Above the wrist plate of an artificial hand stands a small clutch, and its upper ball bearing, 9 mm outside and 3 mm wide, needs a holder that can be taken off to reach the clutch. With z 0 on the plate and x measured from the clutch's axis, the bearing lies from z 5.5 to 8.5; below it turn disc springs of 12.5 mm diameter and a nut of 11.6 mm over its corners that ends at z 4.7, and the plate leaves a space 8 mm wide, from x 6.8 to x 24, to stand in. The gears push the bearing sideways with up to 48 N in either direction, and its axis must return to the same place after each removal; one per hand makes 300 a year.

The plate has free ground on one side only, so the holder is a cantilever: a foot from x 7 to 22.5 and a 4 mm thick arm over the clutch. It is milled from 6061 aluminium, with the bearing's seat and the dowel holes all entering from below.

The arm's underside at z 5.5 clears the nut by 0.8 mm, and the foot clears the disc springs by 0.75 mm.

A boss of 11.6 mm leaves 1.3 mm of wall round the 9 mm seat. The seat is 3.1 mm deep, which gives the bearing 0.1 mm of float, and a lip above it keeps the bearing in.

Two 3 mm dowels, at x 9.8 and 19, bring the axis back each time. An M3 screw between them only clamps. Sideways, 48 N at 7 mm bends the 7 × 4 mm arm with about 10 MPa; radii of 3.3 mm join boss and arm.

The part in CadQuery (millimetres):

```python
"""Bearing bridge. Dowelled to the wrist plate at z = 0, it reaches over the clutch and holds the hub's upper bearing."""

import cadquery as cq

WRIST_TOP = 3
KNUCKLE_PIN = 3
PRESS = 0.02
LEAD_IN = 0.3
END_FLOAT = 0.1
BEARING_D = 9
BEARING_W = 3
BRIDGE_Z = 8.5
BRIDGE_T = 4
BRIDGE_W = 7
BRIDGE_BOSS_D = 11.6
BRIDGE_FOOT_X = 7
BRIDGE_SCREW_X = 14.4
BRIDGE_DOWEL_XS = (9.8, 19)

arm = BRIDGE_Z - WRIST_TOP
bridge = (
    cq.Workplane("XY")
    .circle(BRIDGE_BOSS_D / 2)
    .extrude(arm + BRIDGE_T)
    .union(
        cq.Workplane("XY")
        .center(BRIDGE_DOWEL_XS[1] / 2, 0)
        .slot2D(BRIDGE_DOWEL_XS[1] + BRIDGE_W, BRIDGE_W)
        .extrude(arm + BRIDGE_T)
    )
    .edges("|Z")
    .edges("<X")
    .fillet(3.3)
    .cut(
        cq.Workplane("XY").box(
            2 * BRIDGE_FOOT_X, 2 * BRIDGE_BOSS_D, arm, centered=(True, True, False)
        )
    )
)

underside = cq.Workplane(cq.Plane(origin=(0, 0, arm), xDir=(1, 0, 0), normal=(0, 0, -1)))
bridge = (
    bridge.copyWorkplane(underside)
    .pushPoints([(0, 0)])
    .cboreHole(BEARING_D - 1, BEARING_D, BEARING_W + END_FLOAT)
    .edges(cq.selectors.NearestToPointSelector((0, 0, arm)))
    .chamfer(LEAD_IN)
)

bridge = (
    bridge.faces("<Z")
    .workplane(origin=(0, 0, 0))
    .pushPoints([(x, 0) for x in BRIDGE_DOWEL_XS])
    .cskHole(KNUCKLE_PIN + PRESS, KNUCKLE_PIN + 2 * LEAD_IN, 90)
    .faces("<Z")
    .workplane(origin=(0, 0, 0))
    .pushPoints([(BRIDGE_SCREW_X, 0)])
    .hole(2 * 1.7)
)

result = bridge
```
